Grippers and welding guns bolt to this last piece of a robot arm, and their face must follow ISO 9409-1-125-6-M10: six M10 threads and a 10 mm dowel hole on a 125 mm circle, an 80 mm recess and a 160 mm outside pilot. Behind it is a reducer's output, 130 mm across, with twelve M8 threads on a 102 mm circle, an 8 mm dowel 28 mm off centre, midway in angle between two of the threads, and an open 38 mm bore with grease behind it, which this piece must close; the reducer's fixed case begins 4.5 mm behind the output's face, and the tool face must lie 30 mm ahead of it. A 210 kg load bends the joint with 750 N m, and the drive twists it with up to 1,960 N m. Tools are changed often, and a 6 mm gauge pin in this piece's side, in line with the reducer's dowel and 8 mm ahead of the output's face, sets the axis's zero. Plan for 300 a year.

The standard fixes the front and the reducer the back, so the design lies in fitting both sets of screws between them. I turn the piece from 42CrMo4, whose threads and pilots stand frequent tool changes, then drill it and blacken it.

The twelve M8 screws go in from the front. Their heads sink 12 mm, below the tool face, between the 80 mm recess and the M10 threads. With an assumed 28 kN each, which takes class 12.9, and a friction of 0.15, they hold 12 × 28,000 × 0.15 × 0.051 = 2,570 N m, more than the drive's peak.

A 130 mm recess at the back, 4 mm deep, centres the flange on the output. Its rim stops 0.5 mm short of the fixed case. The whole is 34 mm thick, with 22 mm of solid steel between the two recesses. That closes the reducer's bore, with a ring of liquid sealant on the joint, inside the screws. A reamed 6 mm hole in the rim takes a gauge pin for zeroing the axis.

The part in OpenSCAD (millimetres):

```openscad
// Tool flange. Z points to the tool, from the rim's back edge at 0; the output's face lies at z = 4, and the tool face at z = 34.

$fn = 96;
eps = 0.01;

PITCH_10 = 1.5;
CLEAR_8 = 9;
LEAD = 0.5;  // lead-in chamfer of seats, spigots and shaft ends
SLIP = 0.04;
DRILL_POINT = 140;
TAP_RUNOUT = 3;  // drilled deeper by so many pitches, or millimetres
REAM_RUNOUT = 2;
DOWEL = 8;
FLANGE_FACE = 240;
J6_OUTPUT = 130;
J6_OUTPUT_BOLTS = 51;  // radius of the bolt circle
J6_DOWEL = [28, 0];
J6_FACE = 210;
OUTPUT_FACE = 4;
FLANGE_THICK = FLANGE_FACE - J6_FACE + OUTPUT_FACE;
FLANGE_D = 160 - SLIP;
TOOL_SEAT = 80;
TOOL_SEAT_DEPTH = 8;
TOOL_CIRCLE = 62.5;  // radius of the tool's taps and dowel
BOLT_HEAD = 14;
BOLT_HEAD_DEPTH = 12;

module ring(radius, count, start = 0)
    for (k = [0 : count - 1])
        rotate([0, 0, start + 360 * k / count])
            translate([radius, 0, 0])
                children();

// Holes go down from z = 0.
module drill(d, depth, drill_d, drill_depth) {
    tip = drill_d / 2 / tan(DRILL_POINT / 2);
    rotate_extrude()
        polygon([
            [0, eps],
            [d / 2, eps],
            [d / 2, -depth],
            [drill_d / 2, -depth],
            [drill_d / 2, -drill_depth],
            [0, -drill_depth - tip]
        ]);
}

module tapped(d, depth, pitch)
    drill(d, depth, d - pitch, depth + TAP_RUNOUT * pitch);

module reamed(d, depth)
    drill(d, depth, d - 0.2, depth + REAM_RUNOUT);

module bolt_hole(d, depth, head, head_depth) {
    translate([0, 0, -depth - 1])
        cylinder(d = d, h = depth + 1 + eps);
    translate([0, 0, -head_depth])
        cylinder(d = head, h = head_depth + eps);
}

// Each axis has one on either link; at its zero they stand side by side, and take the two pins of the zeroing gauge.
module gauge_hole()
    reamed(6, 8);

// The turned body, with a lead-in on every edge that stands out.
module tool_flange()
    rotate_extrude($fn = 360)
        polygon([
            [FLANGE_D / 2 - LEAD, 0],
            [FLANGE_D / 2, LEAD],
            [FLANGE_D / 2, FLANGE_THICK - LEAD],
            [FLANGE_D / 2 - LEAD, FLANGE_THICK],
            [TOOL_SEAT / 2 + LEAD, FLANGE_THICK],
            [TOOL_SEAT / 2, FLANGE_THICK - LEAD],
            [TOOL_SEAT / 2, FLANGE_THICK - TOOL_SEAT_DEPTH],
            [0, FLANGE_THICK - TOOL_SEAT_DEPTH],
            [0, OUTPUT_FACE],
            [J6_OUTPUT / 2, OUTPUT_FACE],
            [J6_OUTPUT / 2, LEAD],
            [J6_OUTPUT / 2 + LEAD, 0]
        ]);

difference() {
    tool_flange();

    translate([0, 0, FLANGE_THICK]) {
        // flange bolts
        ring(J6_OUTPUT_BOLTS, 12, 15)
            bolt_hole(CLEAR_8, FLANGE_THICK - OUTPUT_FACE, BOLT_HEAD, BOLT_HEAD_DEPTH);

        // tool taps
        ring(TOOL_CIRCLE, 6, 30)
            tapped(10, 18, PITCH_10);

        // tool dowel
        translate([TOOL_CIRCLE, 0, 0])
            reamed(10, 12);
    }

    // flange dowel
    translate([J6_DOWEL[0], J6_DOWEL[1], OUTPUT_FACE])
        rotate([180, 0, 0])
            reamed(DOWEL, 11);

    // flange zero
    translate([80, 0, 12])
        rotate([0, 90, 0])
            gauge_hole();
}
```
